We need a gear wheel for the middle of a servo's reduction. It takes the drive from a small pinion and turns the shaft on which it sits.

- Driving pinion: 11 teeth, module 0.4, 25° pressure angle, shift +0.25, 10.4 mm from the wheel's axis. The ratio is 41:11.
- Its shaft has ten teeth, module 0.6, 25°, shift +0.25, turned down to 6.6 mm over the wheel's length. The wheel must run true on it and not slip.
- Height: another gear turns 0.2 mm below the wheel's lower face, and a bush face lies 4.1 mm above that lower face. Each gear floats 0.075 mm either way.
- Torque: 2.4 N·m at stall, at up to 400 rpm.
- Greased, in a sealed case that may see damp. Every gram counts.
- 1,000 a year.

The pinion and centre distance fix 41 teeth at module 0.4 with a -0.25 shift, so the tip diameter is 17 mm. The tooth force is 2.4 / 0.0082 = 293 N. With 3.8 mm of face the contact stress is about 2,000 MPa, so I use 420 stainless, hobbed and then hardened. The face also leaves 0.3 mm under the bush.

The hole is broached to match the shaft's ten teeth. It is 0.015 mm tight on their tips, which centre the wheel, and just clear on the flanks, which drive it. Both mouths are countersunk to lead the teeth in.

Eight 2.5 mm holes on a 10.6 mm circle take out about 1.2 g. They leave 1.05 mm under the tooth roots, a little more than one tooth depth, and 0.65 mm at the countersunk mouths of the toothed hole. The press is kept light because that inner ring is thin and hard.

CAD program (CadQuery, mm):

```python
"""Third wheel, about its own axis. Z counts from the servo's bottom face, so the wheel's lower face lies at z = 50.4."""

import math
import cadquery as cq

STAGES = {1: (0.3, 12, 37), 2: (0.3, 11, 48), 3: (0.4, 11, 41), 4: (0.6, 10, 31), 5: (0.8, 11, 26)}
SHIFT, PRESSURE_ANGLE, BACKLASH = 0.25, 25, 0.015  # pinions are shifted out, wheels in
WHEEL_THINNING = {1: 0.055, 2: BACKLASH, 3: BACKLASH, 4: BACKLASH}  # the first mesh also takes up the run-out of the motor and its bonded pinion
PRESS = 0.02
SEAT_PRESS = {2: 0.012, 3: 0.015, 4: 0.015, 5: 0.02}  # of each pinion in its wheel
WHEEL_Z = {1: 39.1, 2: 41.1, 3: 50.4, 4: 43.7, 5: 33.4}
WHEEL_FACE = {1: 1.7, 2: 2.3, 3: 3.8, 4: 6.5, 5: 10}
WHEEL_HOLES = {2: (8, 2.6, 9), 3: (8, 2.5, 10.6)}  # lightening holes, 1.2 to 1.4 tooth depths under the roots: count, size, circle
EDGE = 0.2


def polar(radius, angle):
    return radius * math.cos(math.radians(angle)), radius * math.sin(math.radians(angle))


def half_tooth(module, teeth, shift, r, thinning=BACKLASH):
    """Half the angle that an involute tooth spans at radius r, in degrees."""
    a, inv = math.radians(PRESSURE_ANGLE), lambda t: math.tan(t) - t
    at_pitch = (math.pi / 2 + 2 * shift * math.tan(a) - thinning / module) / teeth
    return math.degrees(at_pitch + inv(a) - inv(math.acos(min(1, module * teeth / 2 * math.cos(a) / r))))


def tip_d(module, teeth, shift):
    return module * (teeth + 2 + 2 * shift)


def root_d(module, teeth, shift):
    return module * (teeth - 2.5 + 2 * shift)


def gear_outline(plane, module, teeth, shift, thinning=BACKLASH):
    """Involute teeth with rounded roots; the first tooth points along X."""
    tip, root, step = tip_d(module, teeth, shift) / 2, root_d(module, teeth, shift) / 2, 360 / teeth
    foot = max(module * teeth / 2 * math.cos(math.radians(PRESSURE_ANGLE)), root + 0.2 * module)
    radii = [foot + (tip - foot) * t for t in (0, 0.1, 0.3, 0.6, 1)]

    def flank(side, n):
        return [polar(r, n * step + side * half_tooth(module, teeth, shift, r, thinning)) for r in radii]

    outline = plane.moveTo(*flank(-1, 0)[0])
    for k in range(teeth):
        rising, falling = flank(-1, k), flank(1, k)[::-1]
        outline = (
            outline.spline(rising[1:], includeCurrent=True)
            .threePointArc(polar(tip, k * step), falling[0])
            .spline(falling[1:], includeCurrent=True)
            .threePointArc(polar(root, (k + 0.5) * step), flank(-1, (k + 1) % teeth)[0])
        )
    return outline.close()


def pinion(stage):
    return STAGES[stage][0], STAGES[stage][1], SHIFT


def wheel(stage):
    return STAGES[stage][0], STAGES[stage][2], -SHIFT


def seat_d(stage):
    """A pinion's teeth are turned down to this size where its wheel is pressed on."""
    return STAGES[stage][0] * (STAGES[stage][1] + 1)


def seat_pilot(stage):
    return round(STAGES[stage][0] * (STAGES[stage][1] - 0.6), 1)


def seat_points(stage):
    """The toothed hole for that pinion: tight on the tips, which centre the wheel, and just clear on the flanks, which drive it."""
    module, teeth, shift = pinion(stage)
    inner, outer = seat_pilot(stage) / 2, (seat_d(stage) - SEAT_PRESS[stage]) / 2
    flank = [(r, half_tooth(module, teeth, shift, r) + math.degrees(PRESS / 2 / r)) for r in (inner + (outer - inner) * k / 4 for k in range(5))]
    tooth = [(r, -a) for r, a in flank] + [(outer, flank[-1][1] * t) for t in (-0.5, 0, 0.5)] + flank[::-1] + [(inner, 180 / teeth)]
    return [polar(r, a + k * 360 / teeth) for k in range(teeth) for r, a in tooth]


def turned(points):
    """Revolves a half section of (diameter, z) about Z."""
    return cq.Workplane("XZ").polyline([(d / 2, z) for d, z in points]).close().revolve(360, (0, 0, 0), (0, 1, 0))


stage = 3

face = WHEEL_FACE[stage]
z0, z1, pilot, mouth = WHEEL_Z[stage], WHEEL_Z[stage] + face, seat_pilot(stage + 1), seat_d(stage + 1) + EDGE
count, size, circle = WHEEL_HOLES[stage]
base = cq.Workplane("XY", origin=(0, 0, z0))

body = gear_outline(base, *wheel(stage), WHEEL_THINNING[stage]).extrude(face)

# Countersunk from both sides, so that the hole's teeth lead the pinion's in
body = body.cut(turned([(0, z0), (mouth, z0), (pilot - EDGE, z0 + (mouth - pilot + EDGE) / 2), (pilot - EDGE, z1 - (mouth - pilot + EDGE) / 2), (mouth, z1), (0, z1)]))

seat = cq.Workplane("XY", origin=(0, 0, z0)).polyline(seat_points(stage + 1)).close().extrude(face)
holes = cq.Workplane("XY", origin=(0, 0, z0)).polarArray(circle / 2, 0, 360, count).circle(size / 2).extrude(face)

result = body.cut(seat).cut(holes)
```
